- Keeps rain out of a robot's electronics box, between the box's rim and its lid.
- Datum: the middle of the box, at the height of the rim.
- Rim: the upright edge of 1.9 mm sheet walls, 400 × 330 mm outside.
- Lid: a flat underside 4 mm above the rim once its four side screws are in. Its turned-down edges leave 400.4 × 331.2 mm inside.
- The part must stay on the lid when that is lifted off.
- Keep the middle 370 × 300 mm open for wiring.
- No load but the lid's pressure; opened now and then for service.
- 200 a year.

A sheet edge only 1.9 mm wide has to seal, so the gasket must be soft enough for the edge to sink in. I use closed-cell foam, 6 mm thick. The lid stops 4 mm over the rim, which squeezes the foam by 2 mm, a third. That takes up a wavy rim without asking much of four screws.

The rim needs only a few millimetres of width, but the bond to the lid needs more. The frame is therefore nearly 12 mm wide and reaches inward, with an opening of 376 × 306 mm.

Outside it measures 399.4 × 329.8 mm, so it drops into the lid. The corners have a 3 mm radius and still cover the rim's inner edge. A steel-rule die cuts it in one piece. Four strips would waste less foam but leave four joints to leak.

The part in CadQuery (millimetres):

```python
"""Lid gasket."""

import cadquery as cq

BOX_X = 200
BOX_Y = 165
GASKET_T = 6
GASKET_OUTSIDE, GASKET_INSIDE, GASKET_R = (BOX_X - 0.3, BOX_Y - 0.1), (BOX_X - 12, BOX_Y - 12), 3  # half sizes


def block(x, y):
    return (
        cq.Workplane("XY")
        .rect(2 * x, 2 * y)
        .extrude(GASKET_T)
        .edges("|Z")
        .fillet(GASKET_R)
    )


result = block(*GASKET_OUTSIDE).cut(block(*GASKET_INSIDE))
```
